Two masts stand on this plate, which closes the top of a stacker crane's hollow bottom beam. Measured from its middle, each mast flange is 560 wide and runs from 1,000 to 1,530 along the beam. M24 bolts hold it: twelve at 242 either side of the centreline, from 1,040 to 1,440 at 80 pitch, and four at 40 and 120 either side, at 1,492. Two 16 mm dowels sit at 242 either side, at 1,495. The beam's webs stand below with their outer faces 190 from the centreline, and its end plates are at 1,625. Four M12 rubber buffers go at 100 across and 710 along, and a sensor with two M5 screws 64 apart at 150 left, 125 along. In an emergency stop a mast bends its foot with 235 kN m along the beam while pressing down with 200 kN. We need 60 a year.

The rear bolts sit over a closed box, where no spanner can hold a nut, so the plate itself is tapped. At 25 mm it gives M24 about one diameter of thread. It is laser-cut from S355, which welds to the webs, then drilled and tapped.

Taking the flange as pivoting on its rear edge, the hardest-pulled bolt sees 235 × 10⁶ × 490 / 1.24 × 10⁶ − 200,000 / 16 = 80 kN. It pulls 52 mm outside the web. With the flange clamped tight, about half that lever bends the plate: 80,000 × 26 / (80 × 25² / 6) = 250 MPa, below the 345 yield at this thickness. That depends on full bolt preload.

The plate is 560 wide from the masts out to its ends. Between the masts it narrows to 400, which saves about 60 kg. Dowel holes are 15.97, so the dowels stay in this plate when a mast is lifted off.

The part in CadQuery (millimetres):

```python
"""Beam top plate."""

import cadquery as cq


def row(first, pitch, count):
    return [first + pitch * k for k in range(count)]


def both(*sizes):
    return [side * size for size in sizes for side in (1, -1)]


def grid(us, vs):
    return [(u, v) for u in us for v in vs]


DOWEL_PRESS = 15.97
MAST_W = 400
MAST_D = 450
MAST_FACE = 1000
FLANGE_RIM = 80
FLANGE_X = MAST_W / 2 + FLANGE_RIM
BOLT_PITCH, BOLT_EDGE = 80, 38
SIDE_BOLTS = grid(both(FLANGE_X - BOLT_EDGE), row(BOLT_PITCH / 2, BOLT_PITCH, 6))
MAST_BOLTS = SIDE_BOLTS + grid(both(*row(BOLT_PITCH / 2, BOLT_PITCH, 2)), [MAST_D + FLANGE_RIM - BOLT_EDGE])
MAST_DOWELS = grid(both(242), [495])
BEAM_W = 400
BEAM_END = 1625
HEAVY_T = 25
LOW_LIMIT = (-150, 125)
LOW_BUFFER_XS = both(100)
SENSOR_SCREWS = grid(both(32), [0])
CROSS = (120, 120, 8)
CHEEK_Y = 770
CROSS_Y = CHEEK_Y - CROSS[0] / 2


def symmetric(*right_half):
    return [*right_half, *[(-u, v) for u, v in reversed(right_half)]]


def holes(plate, diameter, spots):
    """Through holes; one at a thread's major diameter is tapped."""
    return plate.pushPoints(spots).hole(diameter)


def around(spot, pattern):
    return [(spot[0] + u, spot[1] + v) for u, v in pattern]


seat, waist = MAST_FACE - 10, MAST_FACE - 20
outline = symmetric(
    (FLANGE_X, -BEAM_END),
    (FLANGE_X, -seat),
    (BEAM_W / 2, -waist),
    (BEAM_W / 2, waist),
    (FLANGE_X, seat),
    (FLANGE_X, BEAM_END),
)
piece = (
    cq.Workplane("XY")
    .polyline(outline)
    .close()
    .extrude(HEAVY_T)
    .faces(">Z")
    .workplane(origin=(0, 0, 0))
)
for end in (1, -1):
    piece = holes(piece, 24, [(x, end * (MAST_FACE + y)) for x, y in MAST_BOLTS])
    piece = holes(piece, DOWEL_PRESS, [(x, end * (MAST_FACE + y)) for x, y in MAST_DOWELS])
piece = holes(piece, 12, grid(LOW_BUFFER_XS, both(CROSS_Y)))
piece = holes(piece, 5, around(LOW_LIMIT, SENSOR_SCREWS))

result = piece
```
